Design one half of a split case that keeps grease round a worm wheel in a robot's wrist. The same part, turned round, forms the other half. Datum: the wheel's axis and its middle plane, where the halves meet.

- Wheel: 98 mm across the teeth, 24 mm wide, with a 44 mm hub that runs out on both sides.
- A side plate lies 29 mm from the middle plane. The case fits against it and is held by two M6 countersunk screws, 20 mm long, through its 10 mm thickness. They stand 40 mm either side of the axis and 12 mm toward the worm.
- The worm lies 63.2 mm from the axis. The top of its bearing blocks is flat, 32.2 mm from the axis, and the case closes onto it; the wheel reaches through to the worm.
- No outside load; rain and knocks.
- 50 halves a year.

I mill the half from 6061-T6 plate and anodise it. A casting would need a pattern for only 50 pieces a year.

The pocket is 100 mm across and 13 mm deep, so the wheel has 1 mm round its teeth and at its side. Little room means that the grease stays on the teeth. The wall round it is 4 mm, which makes the outside 108 mm.

Between pocket and side plate the case stays solid, 16 mm thick. This fills space that would otherwise swallow grease, and holds the two M6 threads; the screws reach 10 mm into them. A 46 mm bore clears the hub by 1 mm.

A flat cut 32.1 mm from the axis opens the pocket toward the worm. It stands 0.1 mm off the blocks, so the case doesn't press on them when its screws pull it into place.

CAD program (build123d, mm):

```python
"""Worm case. One of two halves that keep the grease round the wheel; the flat faces the worm's blocks."""

from build123d import *

WRIST_IN = 29
WHEEL_W = 24
WORM_CENTRES = 63.2
WHEEL_HUB = 44
BLOCK_H = 62
WORM_CASE_D, WORM_CASE_WALL, WORM_CASE_SCREWS = 108, 4, [(-40, 12), (40, 12)]


def lifted(points, z):
    return [Pos(x, y, z) for x, y in points]


UP = (Align.CENTER, Align.CENTER, Align.MIN)


def boss(d, z0, z1, mode=Mode.ADD):
    with Locations((0, 0, z0)):
        Cylinder(d / 2, z1 - z0, align=UP, mode=mode)


def bore(d, z0, z1):
    boss(d, z0, z1, Mode.SUBTRACT)


def block(x0, x1, y0, y1, z0, z1, mode=Mode.ADD):
    with Locations(((x0 + x1) / 2, (y0 + y1) / 2, (z0 + z1) / 2)):
        Box(abs(x1 - x0), abs(y1 - y0), abs(z1 - z0), mode=mode)


def drilled(places, d, depth):
    with Locations(*places):
        bore(d, -depth, 0)


with BuildPart() as case:
    boss(WORM_CASE_D, 0, WRIST_IN)
    block(-WORM_CASE_D, WORM_CASE_D, WORM_CENTRES - BLOCK_H / 2 - 0.1, WORM_CASE_D, 0, WRIST_IN, Mode.SUBTRACT)
    bore(WORM_CASE_D - 2 * WORM_CASE_WALL, 0, WHEEL_W / 2 + 1)
    bore(WHEEL_HUB + 2, 0, WRIST_IN)
    drilled(lifted(WORM_CASE_SCREWS, WRIST_IN), 6, WRIST_IN)

result = case.part
```
